Two of these gears link a micro servo to a small tilting camera at equal speed, on parallel shafts 15 mm apart, so 100,000 are needed a year. Each shaft end is 4 mm across with a flat 1.4 mm from its axis, 2.6 mm long from a shoulder, and there is at least 2.9 mm from that shoulder to the next wall; with the camera level, the camera shaft's flat faces the servo shaft and the servo shaft's flat is turned 90° from that. The servo gives at most 20 mN m, the camera swings through 90° at 30° a second, and the gears run dry inside a closed housing.

Equal speed at 15 mm centres means two gears of 15 mm pitch diameter, and 30 teeth of module 0.5 give that. The peak torque puts 20/7.5 = 2.7 N on a tooth. Over 2.6 mm of width that is about 6 MPa in bending, so moulded acetal is strong enough, and it runs without grease.

The bore is 0.08 mm smaller than the shaft and presses on, while the flat carries the torque. One tooth stands exactly over the flat. A quarter turn is 7.5 teeth, so the gear on the servo shaft presents a gap where the camera's gear presents a tooth. One moulding therefore serves both shafts with the camera level.

Each tooth is 0.05 mm thin for running play. A ring-shaped recess 1.3 mm deep leaves rim, web and hub about 1.3 mm thick, except at the flat, so that they cool evenly and the gear stays round.

CAD program (CadQuery, mm):

```python
"""Tilt gear."""

import math
import cadquery as cq

MODULE = 0.5
BACKLASH = 0.05
PRESS = 0.04
TRUNNION_D = 4
TRUNNION_FLAT = 1.4
TILT_GEAR_W = 2.6
TILT_TEETH = 30


def gear_face(teeth, shift=0.0):
    """Involute teeth of 20 degrees; one stands on +x."""
    pitch, angle = MODULE * teeth / 2, math.radians(20)
    base, tip, root = pitch * math.cos(angle), pitch + MODULE * (1 + shift), pitch - MODULE * (1.25 - shift)
    involute = lambda a: math.tan(a) - a
    half = lambda r: (MODULE * (math.pi / 2 + 2 * shift * math.tan(angle)) - BACKLASH) / (2 * pitch) + involute(angle) - involute(math.acos(min(base / r, 1)))
    low = max(root, base)
    mid = (low + tip) / 2
    at = lambda r, a: (r * math.cos(a), r * math.sin(a))
    face = cq.Workplane("XY").moveTo(*at(root, -half(low)))
    for k in range(teeth):
        a = k * math.tau / teeth
        if root < low:
            face = face.lineTo(*at(low, a - half(low)))
        face = (
            face.threePointArc(at(mid, a - half(mid)), at(tip, a - half(tip)))
            .threePointArc(at(tip, a), at(tip, a + half(tip)))
            .threePointArc(at(mid, a + half(mid)), at(low, a + half(low)))
        )
        if root < low:
            face = face.lineTo(*at(root, a + half(low)))
        face = face.threePointArc(at(root, a + math.pi / teeth), at(root, a + math.tau / teeth - half(low)))
    return face.close()


bore_r = TRUNNION_D / 2 - PRESS
flat_y = math.sqrt(bore_r**2 - TRUNNION_FLAT**2)
bore = (
    cq.Workplane("XY")
    .moveTo(TRUNNION_FLAT, flat_y)
    .threePointArc((-bore_r, 0), (TRUNNION_FLAT, -flat_y))
    .close()
    .extrude(TILT_GEAR_W)
)
groove = (
    cq.Workplane("XY")
    .workplane(offset=TILT_GEAR_W)
    .circle(5.5)
    .circle(3.3)
    .extrude(-TILT_GEAR_W / 2)
)

result = gear_face(TILT_TEETH).extrude(TILT_GEAR_W).cut(bore).cut(groove)
```
